A robot arm stands on a cabinet's top plate, which is too thin to hold it alone. Two beams under the plate take its bolts; design one of them. 40 a year.

Datum: the plate's underside and the middle of the beam's length. Two M8 bolts come down through the plate at ±60.1 mm and reach 17.5 mm below it. At both ends the beam meets a side rail, 25.4 mm square and directly under the plate. The rails' inner faces are 464.2 mm apart. An M6 screw comes through each rail 12.7 mm below the plate, and 9.6 mm of it projects.

When the arm reaches forward at its peak torque of 330 N m, the beams, 120.2 mm apart, take it as a couple. With the arm's weight, one beam sees 2,940 N, half at each bolt. A cable runs across 32 mm below the plate.

Treated as simply supported, the beam bends with 1,470 N × 172 mm = 253 N m between the bolts. Square 6061 bar of 25.4 mm, weakened by an 8 mm bolt hole, has a section modulus of 1,870 mm³ there. That makes 135 MPa against a yield of about 240, without counting the help of the plate above.

The same bar matches the rails in height, so its top lies against the plate, and it stays 6.6 mm above the cable.

The shape asks for no more than sawing to 464.2 mm and drilling and tapping in a jig. The M8 threads run right through. The bolts use 17.5 mm of them, more than twice their diameter, which suits aluminium and needs no nuts inside the cabinet. Each end has an M6 thread 14 mm deep on the bar's axis, longer than the 9.6 mm of screw, so that the screw draws the rail tight.

The model, in build123d:

```python
"""Arm beam."""

import math
from functools import cache
from build123d import *

UP = (0, 0, 1)
RIGHT = (1, 0, 0)
BOTH = (-1, 1)
LEAD_IN = 0.5
PITCH = {3: 0.5, 4: 0.7, 5: 0.8, 6: 1, 8: 1.25}
BAR = 25.4
ARM_Y = -160.5
CAB_X = 257.5
BASE_PCD = 170


def at(x, y, z, way=UP, across=None):
    """A place whose z axis points along way: out of the metal for a hole, toward the head for a screw."""
    return Location(Plane((x, y, z), x_dir=across or (UP if abs(way[0]) > 0.9 else RIGHT), z_dir=way))


BEAM_Y = [ARM_Y + s * BASE_PCD / 2 * math.sqrt(0.5) for s in BOTH]


def half_section(points, lead_in=LEAD_IN):
    """A face in XZ through (r, z) points. Square outer corners get a lead-in; a third number gives a corner its own."""
    corners = [Vector(p[0], 0, p[1]) for p in points]
    turn = math.copysign(1, sum(a.cross(b).Y for a, b in zip(corners, corners[1:] + corners[:1])))
    outline = []
    for k, corner in enumerate(corners):
        back, on = corners[k - 1] - corner, corners[(k + 1) % len(corners)] - corner
        size = min(points[k][2] if len(points[k]) > 2 else lead_in, back.length / 3, on.length / 3)
        square = abs(back.dot(on)) < 1e-6 and on.cross(back).Y * turn > 0
        outline += [corner + back.normalized() * size, corner + on.normalized() * size] if square and size and corner.X else [corner]
    return Face(Wire.make_polygon(outline))


def stepped(*steps):
    """(r, z) points from (diameter, from, to) steps."""
    return [point for d, z0, z1 in steps for point in ((d / 2, z0), (d / 2, z1))]


def cut(places, wall):
    """Takes out, at each place, what a tool with this wall of (r, z) points leaves."""
    points = [(0, wall[0][1]), *wall] + [(0, wall[-1][1])] * bool(wall[-1][0])
    tool = Solid.revolve(half_section(points, 0), 360, Axis.Z)
    add([place * tool for place in places], mode=Mode.SUBTRACT)


def drilled(places, d, depth):
    cut(places, stepped((d, 0, -depth)))


def tapped(places, m, depth, pitch=None):
    """A blind thread, and the tapping drill's hole two pitches deeper."""
    pitch = pitch or PITCH[m]
    core, floor = round(m - pitch, 1), depth + 2 * pitch
    cut(places, stepped((m, 0, -depth), (core, -depth, -floor)) + [(0, -floor - 0.3 * core)])


BEAM_LENGTH = 2 * (CAB_X - BAR)


@cache
def make_arm_beam():
    """Takes two of the arm's screws. The origin is the bar's centre, 12.7 mm below the plate's underside; z points up, x along the bar."""
    with BuildPart() as part:
        Box(BEAM_LENGTH, BAR, BAR)
        drilled([at(s * (BEAM_Y[1] - ARM_Y), 0, BAR / 2) for s in BOTH], 8, BAR)
        tapped([at(s * BEAM_LENGTH / 2, 0, 0, (s, 0, 0)) for s in BOTH], 6, 14)
    return part.part


result = make_arm_beam()
```
